The hollow iron base of a grinding machine has two square openings, 290 x 290 mm with 40 mm corner radii, through which a fitter reaches the oil hose joints. We need a cover for them, 60 a year, that keeps out coolant splash, grinding dust and fingers; there is no pressure behind it. The wall round each opening is upright, flat for at least 50 mm on every side and 26 mm thick, so it can be drilled and tapped wherever suits. One person should be able to take the cover off and hold it.

With no pressure to hold and a flat wall to lie on, a flat plate is enough. I make it 350 mm square, which laps the opening by 30 mm all round and stays inside the 50 mm of flat wall.

Four 9 mm holes for M8 screws sit 160 mm from the centre both ways. That puts them in the middle of the lap, 15 mm from the plate's edge and 15 mm outside the line of the opening. The 15 mm corner radius is struck from the same centres, so the rim round each screw is even.

The plate is 3 mm DC01 steel, laser cut and painted. It weighs 0.35 x 0.35 x 0.003 x 7850 = 2.9 kg, which one hand can hold while the other turns the last screw. Laser cutting needs no tool, and there is nothing to fold.

The model, in build123d:

```python
"""Hatch cover."""

from math import acos, sin, tan
from build123d import *

X = Vector(1, 0, 0)
Z = Vector(0, 0, 1)
CUT = Mode.SUBTRACT
HATCH = 290
HATCH_LAP = 30
HATCH_T = 3
CLEARANCE = {4: 4.5, 5: 5.5, 6: 6.6, 8: 9, 10: 11, 12: 13.5, 16: 17.5}


def point(axis, at, level):
    """The point at a level along an axis; at is (y, z) across X, (x, z) across Y and (x, y) across Z."""
    u, v = at[:2]
    return Vector({"X": (level, u, v), "Y": (u, level, v), "Z": (u, v, level)}[axis])


def grid(us, vs):
    return [(u, v) for u in us for v in vs]


def about(middle, width):
    return middle - width / 2, middle + width / 2


def mid(span):
    return (span[0] + span[1]) / 2


def rect(u, v, r=0):
    return [(u[0], v[0], r), (u[1], v[0], r), (u[1], v[1], r), (u[0], v[1], r)]


def along(at, way, turn=0):
    """The place of a piece whose own z points this way; its own x points up, or along X if z is upright."""
    way = Vector(way).normalized()
    side = X if abs(way.Z) > 0.999 else Z - way * way.Z
    return Location(Plane(origin=at, x_dir=side, z_dir=way)) * Rot(0, 0, turn)


def rounded_path(corners, radii, closed=True):
    """Lines and tangent arcs through the corners."""
    ends, edges = [], []
    for k, (here, r) in enumerate(zip(corners, radii)):
        if not r:
            ends.append((here, None, here))
            continue
        back, on = (corners[k - 1] - here).normalized(), (corners[(k + 1) % len(corners)] - here).normalized()
        half = acos(back.dot(on)) / 2
        ends.append((here + back * (r / tan(half)), here + (back + on).normalized() * (r / sin(half) - r), here + on * (r / tan(half))))
    for k, (first, crown, last) in enumerate(ends):
        if crown is not None:
            edges.append(Edge.make_three_point_arc(first, crown, last))
        following = ends[(k + 1) % len(ends)][0]
        if (closed or k + 1 < len(ends)) and (following - last).length > 1e-5:
            edges.append(Edge.make_line(last, following))
    return Wire(edges)


def sketch(axis, outline, level):
    """A face across an axis; each corner of the outline is (u, v) or (u, v, radius)."""
    return Face(rounded_path([point(axis, p, level) for p in outline], [p[2] if len(p) > 2 else 0 for p in outline]))


def prism(axis, outline, span, mode=Mode.ADD):
    extrude(sketch(axis, outline, min(span)), amount=abs(span[1] - span[0]), dir=point(axis, (0, 0), 1), mode=mode)


def rounds(axis, places, d, span, mode=Mode.ADD):
    """Bosses or bores along an axis."""
    with Locations(*[along(point(axis, at, mid(span)), point(axis, (0, 0), 1)) for at in places]):
        Cylinder(d / 2, abs(span[1] - span[0]), mode=mode)


HATCH_HOLES = grid(about(0, HATCH + HATCH_LAP), about(0, HATCH + HATCH_LAP))

side = about(0, HATCH + 2 * HATCH_LAP)
with BuildPart() as cover:
    prism("Z", rect(side, side, 15), (0, HATCH_T))
    rounds("Z", HATCH_HOLES, CLEARANCE[8], (0, HATCH_T), CUT)

result = cover.part
```
